A walking robot carries its battery inside the trunk, against the rear of an upright aluminium front plate 3 mm thick. Design what holds it there. The pack must not rattle or shift as the robot walks.

The pack is 134 mm wide, 72 high and 62 deep, has corners rounded to 9 mm as seen from the front, and weighs 0.9 kg. Its socket, 22 x 12 mm and 8 mm high, is in the middle of the rear face, and the lead leaves straight back.

From the pack's centre:
- the front plate has four 3.4 mm holes, 32 mm to each side and 44 above and below, reached from its front;
- the trunk's side plates stand 71 mm to each side;
- moving belts pass 50 mm below;
- a circuit board begins 53 mm above.

Indoor use, out of sight. Five a year.

The pack has no fixing points, so it needs a box that presses it against the plate. Side room is short: 142 mm between the side plates for a 134 mm pack. With 0.5 mm of play and 2 mm walls the box is 139 mm wide, which leaves 1.5 mm on each side. No flange fits there, so the four fixing lugs stand above and below. They end 49 mm from the centre, just clear of the belts.

The lugs are 10 mm tall and take heat-set M3 inserts; the screws come through the front plate.

The box leaves 2 mm behind the pack for two foam strips 3 mm thick. Squeezed by 1 mm, they take up the pack's tolerance and stop the rattle. They stick to a ledge round a 110 × 48 mm opening, which saves weight and lets socket and lead through.

PA12, powder printed, insulates the pack and needs no tool. It is dyed black, not painted, since nobody sees it.

CAD program (CadQuery, mm):

```python
"""Battery case. Holds the pack against the front plate, which is z = 0."""

import cadquery as cq

WALL = 2
INSERT_HOLE = 4
POST = 10  # width and height of the lugs


def grid(us, vs):
    return [(u, v) for u in us for v in vs]


BATTERY = (134, 72, 62)
BATTERY_HOLES = grid((-32, 32), (-44, 44))
BATTERY_PLAY = 0.5
FOAM_ROOM = 2
FAR = 250  # through everything


def rounded_box(width, height, depth, radius):
    return (
        cq.Workplane("XY")
        .box(width, height, depth, centered=(True, True, False))
        .edges("|Z")
        .fillet(radius)
    )


(wide, high, deep), room = BATTERY, 2 * BATTERY_PLAY

case = rounded_box(
    wide + room + 2 * WALL, high + room + 2 * WALL, deep + FOAM_ROOM + WALL, 11
)
lugs = (
    cq.Workplane("XY")
    .pushPoints([(u, 0) for u, _ in BATTERY_HOLES[::2]])
    .slot2D(2 * BATTERY_HOLES[1][1] + POST, POST, 90)
    .extrude(POST)
)
pocket = rounded_box(wide + room, high + room, deep + FOAM_ROOM, 9)
window = rounded_box(wide - 24, high - 24, FAR, 9)
insert_holes = (
    cq.Workplane("XY").pushPoints(BATTERY_HOLES).circle(INSERT_HOLE / 2).extrude(POST)
)

result = case.union(lugs).cut(pocket).cut(window).cut(insert_holes)
```
